Needed: the distance piece that holds a laser welding head beside its bracket on a robot. 200 a year.

Dimensions are from the axis on which bracket and head face each other:
- The two flat faces stand 44 mm apart. The head's face is 50 mm wide.
- The head has four M6 threads on a 30 mm circle. The bracket's plate, 10 mm thick, has clearance holes to match.
- Both faces have a hole and a slot for two 5 mm dowels on a 32 mm circle, at 45° to the screws. The slot points at the hole. They are 9 mm deep in the head.
- If the nozzle jams against the work, the wrist twists the joint about its axis with up to 86 N·m. The head must not slip, as its angle sets the focus.
- The head is taken off for repair and must return to its place.

The joint must carry twist and come back to the same angle, so dowels locate it and screws only clamp. Each end has two dowels pressed 8 mm deep. Without any help from friction, 86 N·m on a 32 mm circle puts 2.7 kN on each: 137 MPa of shear in the pin, and 67 MPa on the wall of its hole, which 6061 bears.

The boss is 50 mm across, the full width of the head's face, for the broadest footing. Four 6.6 mm holes run right through, so long M6 screws clamp bracket, boss and head together and the boss needs no threads. There is a 16 mm bore along the middle.

Everything lies round one axis, so it is turned from bar, both ends faced to 44 mm, then drilled and reamed.

The part in CadQuery (millimetres):

```python
"""Swivel boss."""

import cadquery as cq

PRESS = 0.03
CLEAR = {3: 3.4, 4: 4.5, 5: 5.5, 6: 6.6, 8: 9, 10: 11, 12: 13.5, 16: 18}

SWIVEL = (-112, -36, -38)
SWIVEL_PIN_CIRCLE = 32
BRACKET_X = 40
BODY_X = 28

length = -BRACKET_X - SWIVEL[0] - BODY_X
boss = (
    cq.Workplane("XY")
    .circle(50 / 2)
    .circle(16 / 2)
    .extrude(length)
    .faces("<Z or >Z")
    .edges()
    .chamfer(0.8)
)

screws = (
    cq.Workplane("XY")
    .polarArray(30 / 2, 45, 360, 4)
    .circle(CLEAR[6] / 2)
    .extrude(length)
)
pins = (
    cq.Workplane("XY")
    .polarArray(SWIVEL_PIN_CIRCLE / 2, 0, 360, 2)
    .circle((5 - PRESS) / 2)
    .extrude(8)
)
boss = boss.cut(screws)
for floor in (0, length - 8):
    boss = boss.cut(pins.translate((0, 0, floor)))

result = boss
```
